This cover keeps falling stones off a valve block on the side of the grab, and lets one oil pipe out. Heights are from the underside of the lower rim plate, radii from the grab's axis.

- Both rims have flat faces at radius 328 mm. M12 threads: two at height 17 mm, 20 mm either side of the middle; two at 1,011 mm, 49 mm either side.
- The upper rim also has two 13 mm holes at height 1,011 mm, 20 mm either side of the middle, which dip 10° inward. The cover hangs in them on two 12 mm pegs, a separate part, welded inside its top tab.
- The hydraulics behind reach radius 482 mm at heights 430 to 520 mm, and 460 mm up to 615 mm.
- A 60 mm pipe leaves horizontally at height 568 mm, on the middle plane.
- Moving arms stand on both sides, in planes 36° from the cover's own. Keep 124 mm off those planes, and 80 mm from the arms' hinge axes, which lie at radius 500 mm and height 100 mm. Up to height 419 mm the arms' fixed hinge lugs reach 141 mm off the planes; stay outside them too.

To come off, the cover is drawn 16 mm outward along its pegs, raised to 11 mm above its seat and drawn on outward over the pipe. Two people handle it. It carries no working load. Thirty a year.

One bent sheet does it without press dies: 8 mm S235, laser cut, about 26 kg. The two end tabs are bent on the brake with a 12 mm inside radius and lie flat on the rims. The knee between the slopes is rolled to 64 mm inside. The upper slope leans 30° from upright, so stones glance off and the valve has room behind it.

The sheet is 164 mm wide at the top, 566 mm at the knee and 84 mm at the foot, which keeps it clear of the arms and their hinges.

The pipe passes through a 64 x 92 mm slot, long down the slope. Its middle lies 5 mm below the pipe's. Measured upright through the sloping sheet, that leaves nearly 13 mm under the pipe for the 11 mm lift, and about 3 mm above it.

The four 13.5 mm screw holes are drilled after bending, since bends shift holes cut in the flat.

The model, in CadQuery:

```python
"""Shut feed cover.

Heights in the sizes count from 900 mm below the underside of the lower rim plate.
The solid's origin is the middle of its top edge, on the upper rim's face; x runs down and z outward.
"""

from math import atan2, cos, sin
import cadquery as cq

BASE_Z = 900
TOP_R = 338
RIM_R = 328
COVER_T, COVER_TAB_R, COVER_KNEE_R = 8, 12, 64
COVER_TOP, COVER_FOLD, COVER_KNEE, COVER_FOOT = 1928, 1880, (657, 1310), 946
COVER_EDGE = [(82, COVER_TOP), (82, 1885), (283, 1345), (283, 1285), (42, 946), (42, BASE_Z - 2)]      # half width, height
SCREW_HOLE = 13.5
TOP_SCREWS, FOOT_SCREWS = (49, 1911), (20, 917)      # half spacing, height
FEED_HOLE_DROP = 5
SHUT_FEED_HOLE = (64, 92)
SHUT_FEED = (3, 1468)

COVER_CORNERS = [(RIM_R, COVER_TOP), (RIM_R, COVER_FOLD), COVER_KNEE, (RIM_R, COVER_FOOT), (RIM_R, COVER_EDGE[-1][1])]
COVER_SLOPE = atan2(COVER_KNEE[0] - RIM_R, COVER_FOLD - COVER_KNEE[1])


def cover_skin():
    """The faces of the cover's underside, taken from the top of a block that fills the space below it."""
    corners = [(COVER_TOP - z, r - RIM_R) for r, z in COVER_CORNERS]
    (top, _), fold, knee, foot, (end, _) = corners
    block = (
        cq.Workplane("XZ")
        .polyline(corners + [(end, -RIM_R), (top, -RIM_R)])
        .close()
        .extrude(TOP_R, both=True)
    )
    bends = zip((fold, knee, foot), (COVER_TAB_R + COVER_T, COVER_KNEE_R, COVER_TAB_R + COVER_T))
    for (x, z), radius in bends:
        block = block.edges("|Y").edges(cq.selectors.NearestToPointSelector((x, 0, z))).fillet(radius)

    outline = [(COVER_TOP - z, y) for y, z in COVER_EDGE]
    front = (
        cq.Workplane("XY")
        .polyline(outline + [(x, -y) for x, y in outline[::-1]])
        .close()
        .extrude(2 * COVER_KNEE[0], both=True)
    )
    return block.intersect(front).faces().filter(lambda f: f.normalAt().z > 0.1).vals()


def feed_opening(z):
    """The middle of the slot for a feed pipe at that height, in the cover's frame."""
    down = (COVER_FOLD - z + FEED_HOLE_DROP + COVER_T / 2 * sin(COVER_SLOPE)) / cos(COVER_SLOPE)
    return cq.Plane(
        origin=(COVER_TOP - COVER_FOLD + down * cos(COVER_SLOPE), 0, down * sin(COVER_SLOPE)),
        xDir=(cos(COVER_SLOPE), 0, sin(COVER_SLOPE)),
        normal=(-sin(COVER_SLOPE), 0, cos(COVER_SLOPE)),
    )


def cover_screws():
    return [(COVER_TOP - z, side * spacing) for spacing, z in (TOP_SCREWS, FOOT_SCREWS) for side in (-1, 1)]


feed_z = SHUT_FEED[1]
hole = SHUT_FEED_HOLE

# A bent plate on its underside; its edges are square to it, as they were cut in the flat.
plate = cq.Workplane("XY").newObject([face.thicken(COVER_T) for face in cover_skin()]).combine()

screws = cq.Workplane("XY").pushPoints(cover_screws()).circle(SCREW_HOLE / 2).extrude(1.5 * COVER_T, both=True)
feed = cq.Workplane(feed_opening(feed_z)).slot2D(hole[1], hole[0]).extrude(2 * COVER_T, both=True)

result = plate.cut(screws).cut(feed)
```
